A 10 x 22 x 6 ball bearing at the front of a servo motor must be held in its seat by its outer ring, against 119 N pulling forward. Ahead of the bearing's front face the flange has a 0.3 mm lead-in to its 22 mm seat, then a 23.3 mm relief to 1.8 mm, then an M23 x 0.75 internal thread to 6.05 mm, and its front face lies at 6.7 mm, which the part may not pass; the shaft through the middle is 10 mm across and turns at 4000 rpm, and a circlip on it, 1 mm thick and 15.8 mm across its eyes, lies against the bearing's inner ring. Fitters reach the part only from the front, dust should find little room to enter, and 1,000 are made a year.

The part is a threaded ring, turned from 6061-T6 bar: nose, thread and recess first, then faced in soft jaws. It is 6 mm long and ends 0.7 mm below the flange's front face.

About four full turns of thread engage, over 3 mm. With half of that cylinder in shear, 119 N gives about 1 MPa.

The nose is 21.5 mm across, so it passes the seat's lead-in and presses on the outer ring. A recess 19 mm wide and 2.6 mm deep clears the circlip and the inner ring. In front of it the bore closes to 11.5 mm, which leaves 0.75 mm round the shaft: it keeps out coarse dirt without rubbing, but it is not a seal.

Two 3 mm holes, 16 mm apart, take a pin spanner from the front. They are 1.5 mm deep, and their drill points stop 1 mm short of the recess.

The model, in build123d:

```python
"""Bearing retainer. Its front face is at z = 0 and z points rearward, so the bearing's front face is at z = 6."""

from math import radians, tan
from build123d import *

retainer_d = 23  # M23 x 0.75
retainer_pitch = 0.75
retainer_l = 6
retainer_break = 0.9
retainer_bore_d = 11.5
retainer_nose_d = 21.5
retainer_nose_l = 1.3
retainer_recess_l = 2.6
pin_hole_d = 3
pin_hole_l = 1.5
pin_hole_span = 16
shoulder_d = 19
on_base = (Align.CENTER, Align.CENTER, Align.MIN)


def chamfered(corners):
    """(diameter, z) points of a turned outline; a third number breaks that corner at 45 degrees."""
    points = []
    for k, (d, z, *size) in enumerate(corners):
        if not size:
            points.append((d, z))
            continue
        for other in (corners[k - 1], corners[(k + 1) % len(corners)]):
            way = Vector((other[0] - d) / 2, other[1] - z).normalized() * size[0]
            points.append((d + 2 * way.X, z + way.Y))
    return points


def half_section(corners):
    with BuildSketch(Plane.XZ) as section:
        Polygon(*[(d / 2, z) for d, z in chamfered(corners)], align=None)
    return section.sketch


pin_holes = [(pin_hole_span / 2, 0), (-pin_hole_span / 2, 0)]
retainer_outside = [(shoulder_d, retainer_l), (retainer_nose_d, retainer_l, 0.2), (retainer_nose_d, retainer_l - retainer_nose_l),
                    (retainer_d, retainer_l - retainer_nose_l - retainer_pitch), (retainer_d, 0, retainer_break), (retainer_bore_d, 0)]
retainer_inside = [(shoulder_d, retainer_l), (shoulder_d, retainer_l - retainer_recess_l),
                   (retainer_bore_d, retainer_l - retainer_recess_l), (retainer_bore_d, 0)]

with BuildPart() as retainer:
    revolve(half_section(retainer_outside + retainer_inside[-2:0:-1]), Axis.Z)
    with Locations(*pin_holes):
        Cylinder(pin_hole_d / 2, pin_hole_l, align=on_base, mode=Mode.SUBTRACT)
    with Locations(*[(x, y, pin_hole_l) for x, y in pin_holes]):
        Cone(pin_hole_d / 2, 0, pin_hole_d / 2 / tan(radians(59)), align=on_base, mode=Mode.SUBTRACT)

result = retainer.part
```
